A toy spaceship carries two of these missiles, one per wing, so we need 100,000 a year. Children over six pull them out and plug them back in; nothing launches them. They get dropped and stepped on, and must have no sharp point.

Measure from the front face of the wing's socket, along its axis. The socket is 5.4 mm across and 7.1 mm deep. Behind it a 3.2 mm hole continues, flattened 1.1 mm above the axis, into a hollow that is free to 22 mm depth. A sprung tooth, 2.4 mm wide, rises from below at 13.45 mm depth to within 0.9 mm of the axis. It needs a notch with a 50-degree holding ramp.

Outside the socket, a cannon stands 7.5 mm to one side of the axis. The fins must always end up level and upright.

A child should be able to plug it in without looking, and find the fins straight. So the 3 mm stem has a flat 1.0 mm above the axis that matches the flattened hole, and the missile enters only one way up.

The body is 5.2 mm across, 0.2 mm less than its socket, and stands out 22.6 mm with a rounded nose. Four fins span 10 mm, which keeps them at least 2.5 mm from the cannon. They are 1.1 mm thick, with blunt edges. The stem ends 15.8 mm deep, just past the tooth. The notch leaves 1.85 mm of its height, the thinnest place in the stem.

It is injection moulded in silver-grey ABS and parts through the level fins. A solid 5.2 mm body would sink as it cools, so three grooves 1.8 mm wide core it from below and leave walls of about 1.7 mm. It stays solid at the fins and where it leaves the socket, because a sideways knock bends it there.

The part in build123d (millimetres):

```python
"""Missile. Its origin lies in the front face of the wing's socket; the nose points to -y."""

import math
from build123d import *

PLAY = 0.1  # small clearances and overcuts
SLIP = 0.15  # clearance of faces that only locate, and of solvent-bonded pins
CLICK_PRELOAD = 0.15
CLICK_CREST = 0.6
CLICK_LEAD = 30
POD_Y = (-9.7, 10.5)
RING_T = 1.3
RING_Y = -11.5
RING_PITCH = 2.4
RING_FACE = RING_Y - 2 * RING_PITCH - RING_T / 2
MISSILE_D, MISSILE_L, OGIVE_L = 5.2, 22.6, 9
FIN_SPAN, FIN_T, FIN_Y = 10, 1.1, (-6.1, -12.6)
SHANK_L, STEM_D, STEM_L, STEM_FLAT = POD_Y[0] - RING_FACE - SLIP, 3, 15.8, 1
TOOTH_Y = -3.5
TOOTH_DEPTH = 0.45
TOOTH_RAMP = 50


def both(half):
    """A whole outline from its +x half."""
    return [*half, *[(-x, y) for x, y in reversed(half)]]


def box(x0, x1, y0, y1):
    return [(x0, y0), (x1, y0), (x1, y1), (x0, y1)]


def grown(points, by):
    """A polygon with every side moved out by the same amount."""
    turn = math.copysign(1, sum(a[0] * b[1] - b[0] * a[1] for a, b in zip(points, points[1:] + points[:1])))
    moved = []
    for before, at, after in zip(points[-1:] + points[:-1], points, points[1:] + points[:1]):
        n, m = (Vector(b[1] - a[1], a[0] - b[0]).normalized() * turn for a, b in ((before, at), (at, after)))
        shift = (n + m) * (by / (1 + n.dot(m)))
        moved.append((at[0] + shift.X, at[1] + shift.Y))
    return moved


def tan(angle):
    return math.tan(math.radians(angle))


def outline(points, radius=0.0):
    with BuildSketch() as sketch:
        with BuildLine():
            Polyline(*points, close=True)
        make_face()
        if radius:
            fillet(sketch.vertices(), radius)
    return sketch.sketch


def pad(points, z0, z1, draft=0.0, radius=0.0):
    """An outline drawn from z0 to z1, narrowing by the draft."""
    with BuildPart() as solid:
        if draft:
            lean = abs(z1 - z0) * math.tan(math.radians(draft))
            loft([Pos(Z=z0) * outline(points, radius), Pos(Z=z1) * outline(grown(points, -lean), radius)], ruled=True)
        else:
            extrude(Pos(Z=z0) * outline(points, radius), z1 - z0, dir=(0, 0, 1))
    return solid.part


def bar(points, x0, x1):
    """A (y, z) profile drawn along x."""
    with BuildPart() as solid:
        extrude(Plane.YZ.offset(x0) * outline(points), x1 - x0, dir=(1, 0, 0))
    return solid.part


def click_ridge(crest, base, ramp):
    """A detent's ridge along its travel, from the ramp that holds over the crest to the lead-in; the second number falls toward the crest."""
    rise = base - crest
    return [(-CLICK_CREST / 2 - rise / tan(ramp), base), (-CLICK_CREST / 2, crest), (CLICK_CREST / 2, crest), (CLICK_CREST / 2 + rise / tan(CLICK_LEAD), base)]


def click_notch(crest, base, ramp):
    """The notch for such a ridge. It touches only the ramp that holds, and keeps the leaf bent by its preload."""
    hold, low, far, lead = click_ridge(crest + CLICK_PRELOAD, base, ramp)
    deeper = CLICK_PRELOAD + 0.05
    return [hold, (low[0] + deeper / tan(ramp), low[1] - deeper), (far[0] + 0.2, far[1] - deeper), (lead[0] + 0.2 + deeper / tan(CLICK_LEAD), base)]


TOOTH_TIP = STEM_D / 2 - TOOTH_DEPTH - CLICK_PRELOAD  # under the missile's axis


def missile_grooves():
    # The body is cored from below, but is solid at the fins and where it leaves the socket
    cores = ((1.3, SHANK_L - 1.3), (FIN_Y[0] + 0.2, -1.3), (3.5 - MISSILE_L, FIN_Y[1] - 0.2))
    return [pad(box(-0.9, 0.9, *core), -MISSILE_D / 2 - 0.2, 0.6, 2, 0.5) for core in cores]


r = MISSILE_D / 2
with BuildPart() as missile:
    with BuildSketch():
        with BuildLine():
            Polyline((0, STEM_L), (STEM_D / 2 - 0.3, STEM_L), (STEM_D / 2, STEM_L - 0.3), (STEM_D / 2, SHANK_L), (r - 0.3, SHANK_L - 0.02), (r, SHANK_L - 0.4), (r, OGIVE_L - MISSILE_L))
            Spline((r, OGIVE_L - MISSILE_L), (r * 0.72, 2.4 - MISSILE_L), (0, -MISSILE_L), tangents=[(0, -1), (-1, 0)], tangent_scalars=[1, 1])
            Line((0, -MISSILE_L), (0, STEM_L))
        make_face()
    revolve(axis=Axis.Y)
    fin = both([(FIN_SPAN / 2, FIN_Y[0]), (FIN_SPAN / 2, FIN_Y[0] - 0.5), (r - 0.1, FIN_Y[1])])
    add(pad(fin, -FIN_T / 2, FIN_T / 2))
    add(bar([(y, x) for x, y in fin], -FIN_T / 2, FIN_T / 2))
    add(pad(box(-r, r, SHANK_L, STEM_L + 1), STEM_FLAT, r), mode=Mode.SUBTRACT)  # flat that sets the fins upright
    add(bar([(TOOTH_Y - RING_FACE - y, -z) for y, z in click_notch(TOOTH_TIP, STEM_D / 2 + PLAY, TOOTH_RAMP)], -r, r), mode=Mode.SUBTRACT)
    add(missile_grooves(), mode=Mode.SUBTRACT)

result = missile.part
```
